Two parallel links in each pole of a switch connect a lever on the pole shaft to the contact carrier. Design one link.

- It joins two pins, 7.95 mm in diameter, whose axes are 55 mm apart. That distance sets how far the contacts close.
- The links straddle an 8 mm thick lever at one end and an 8 mm tongue at the other. The pins leave 16.6 mm for the whole stack, including 0.6 mm of play.
- Each link passes through its own slot in an insulating wall, 6.5 mm wide and 41 high. The slot runs from 3 to 9.5 mm off the lever's middle.
- The link turns about 67° on the lever's pin as the switch closes.
- Normal thrust is about 840 N a pair. A short circuit pushes the carrier toward the shaft with an estimated 5.6 kN, still to be tested; let the pair take all of it.
- Pivots are greased; 10,000 operations.
- 16,000 links a year.

16,000 a year justify a blanking die, so the link is a flat piece of 4 mm S355 strip, zinc plated. Two of them and the 8 mm lever fill 16 mm of the pins' 16.6, and each has more than 1 mm on both sides in its slot.

A fault loads it in compression with 5600 / 2 = 2800 N. The pin then presses on the eye with 2800 / (8 × 4) = 88 MPa, and the 18 × 4 mm shank carries 39 MPa. Over 55 mm such a strip is far from buckling, so it can be straight and plain, with full rounds of 9 mm radius at the ends.

Length is what matters most. Closed, the link points nearly along the carrier's path, so 0.1 mm of error in length moves the carrier's pin by about 0.1 mm. Both 8 mm eyes are therefore reamed in one jig after blanking, which also gives them smooth bores for the pins to turn in.

CAD program (OpenSCAD, mm):

```openscad
// Pole link.

$fn = 96;

POLE_LINK = 55;
LINK_T = 4;
PIN_D = 8;

length = POLE_LINK;
radius = 9;
thick = LINK_T;
eye = PIN_D;
eps = 0.01;

// Extrudes the side view (y, z) from x = start to x = end.
module along_x(start, end) {
    translate([start, 0, 0])
        rotate([90, 0, 90])
            linear_extrude(end - start)
                children();
}

// Holes along x, at places on the y axis.
module cross_holes(places, diameter, start, end) {
    along_x(start, end)
        for (place = places)
            translate([place, 0])
                circle(d = diameter);
}

// A piece of plate in the side view, from x = 0.
difference() {
    along_x(0, thick)
        hull()
            for (place = [0, length])
                translate([place, 0])
                    circle(r = radius);
    cross_holes([0, length], eye, -eps, thick + eps);
}
```
